Two of these let the back of a sun lounger turn on its frame; at 20,000 loungers that makes 40,000 a year.

Start from the inner face of the fixed side rail and work inward along an M6 bolt:
- 0 to 4 mm: gap to the back's rail, to be kept open so that the painted faces never rub
- 4 to 24 mm: the back's rail, a hollow section with two 2 mm walls, each drilled 9.5 mm and then coated 0.08 mm thick
- beyond that: an 18 mm washer and a locknut, tightened to about 400 N

The back must still swing freely after tightening. It turns through some 70 degrees a few times a day. The worst load is 520 N across the bolt. Rain and pool water get in, and nobody will grease it.

If the nut squeezed the back's rail, the joint would bind. So this part is a flanged sleeve, longer than its flange and the rail together: 24.8 mm against 23.2. The nut clamps the sleeve, and the rail turns on it.

The flange is 14 mm across and 3.2 mm thick. That leaves 21.6 mm for a 20 mm rail, or 0.8 mm of play on each side, and the flange keeps the coated faces apart.

The spigot is 9.1 mm at the flange, against a hole of about 9.3 mm once coated. The 520 N bears on two 2 mm walls: 520 / (4 x 9) = about 14 MPa, which nylon carries. PA6 also runs dry on paint and does not corrode.

It is injection moulded, parted at the flange's face. The spigot and bore taper by half a degree the same way, which keeps the wall even at 1.2 mm. The bore is 6.2 mm at its tightest, so an M6 bolt slides through.

The part in OpenSCAD (millimetres):

```openscad
// Hinge bush.

$fn = 96;

RAIL_W = 20;
GAP = 4;  // between the side rail and the back's rail: too narrow for a finger
BUSH_D = 9.1;
BUSH_BORE = 6.2;
FLANGE_D = 14;
END_PLAY = 0.8;
HINGE_BUSH_L = GAP + RAIL_W + END_PLAY;
DRAFT = 1;
length = HINGE_BUSH_L;

flange = GAP - END_PLAY;
taper = length * tan(DRAFT / 2);

rotate_extrude()
    polygon([
        [BUSH_BORE / 2 + taper, 0],
        [FLANGE_D / 2, 0],
        [FLANGE_D / 2 - flange * tan(DRAFT), flange],
        [BUSH_D / 2 - taper * flange / length, flange],
        [BUSH_D / 2 - taper, length],
        [BUSH_BORE / 2, length],
    ]);
```
